The lowest point of a robotic mower's cutting unit is the middle of its idling skid plate, where the spindle's end screw shows. Cover it. Datum: centre of the plate's underside, in mm.
- The plate has an 18 hole in the middle, and three 3.2 holes on a 35 circle at 120°. The screws that hold the plate to its bearing holder pass through them from below.
- The spindle's screw head, 9.5 diameter, reaches 2.35 below the underside and spins at 2,300 rpm while the cover stands nearly still. They must not touch.
- At the lowest cut the plate runs 12 above the ground. Project no more than 6.
- It slides over grass, earth and small stones, and must not catch on them.
- It is removed for service. 60,000 a year.

Anything this low will scrape, so the cover is a flat cone of polypropylene, which is tough and slides well over wet grass.

It is 52 mm across. It starts 2.2 mm thick at the rim and slopes to a crown 5.2 mm below the plate, so stones that pass the rounded rim are led under it. Inside, a hollow 3.2 mm deep leaves 0.85 mm to the spinning screw head, under a floor of 2 mm.

The plate's three screws hold the cover too, so it needs no fasteners of its own. Each head sits in a recess on 2 mm of plastic. It still stands about 1 mm out of the slope there, but not below the crown. The top is flat, so the mould parts there and needs no slides.

CAD program (CadQuery, mm):

```python
"""Bearing cover."""

import math
import cadquery as cq

CLEAR = {2.9: 3.2, 3: 3.4, 3.5: 3.9, 4: 4.5, 4.2: 4.6}
SKID_PCD = 35


def slope(degrees):
    return math.tan(math.radians(degrees))


def turned(profile):
    """A profile of (radius, z, corner radius), turned about z."""
    points = [p[:2] for p in profile]
    sketch = cq.Sketch().polygon(points + points[:1])
    for x, z, r in (p for p in profile if len(p) == 3):
        sketch = sketch.vertices(cq.selectors.NearestToPointSelector((x, z, 0))).fillet(r).reset()
    return cq.Workplane("XZ").placeSketch(sketch).revolve(360, (0, 0, 0), (0, 1, 0))


cover = turned([(10, 0), (26, 0), (25.8, -2.2, 1), (11, -4.4, 3), (8, -5.2, 3), (0, -5.2), (0, -3.2), (7, -3.2, 2)])

SKID_SCREWS = cq.Workplane("XY").polarArray(SKID_PCD / 2, 90, 360, 3)
head = cq.Solid.makeCone(3.2, 3.2 + 5 * slope(2), 5, cq.Vector(0, 0, -2), cq.Vector(0, 0, -1))

result = (
    cover
    .cut(SKID_SCREWS.circle(CLEAR[2.9] / 2).extrude(-2))
    .cut(
        cq.Workplane("XY")
        .polarArray(SKID_PCD / 2, 90, 360, 3)
        .eachpoint(lambda loc: head.moved(loc), True)
    )
)
```
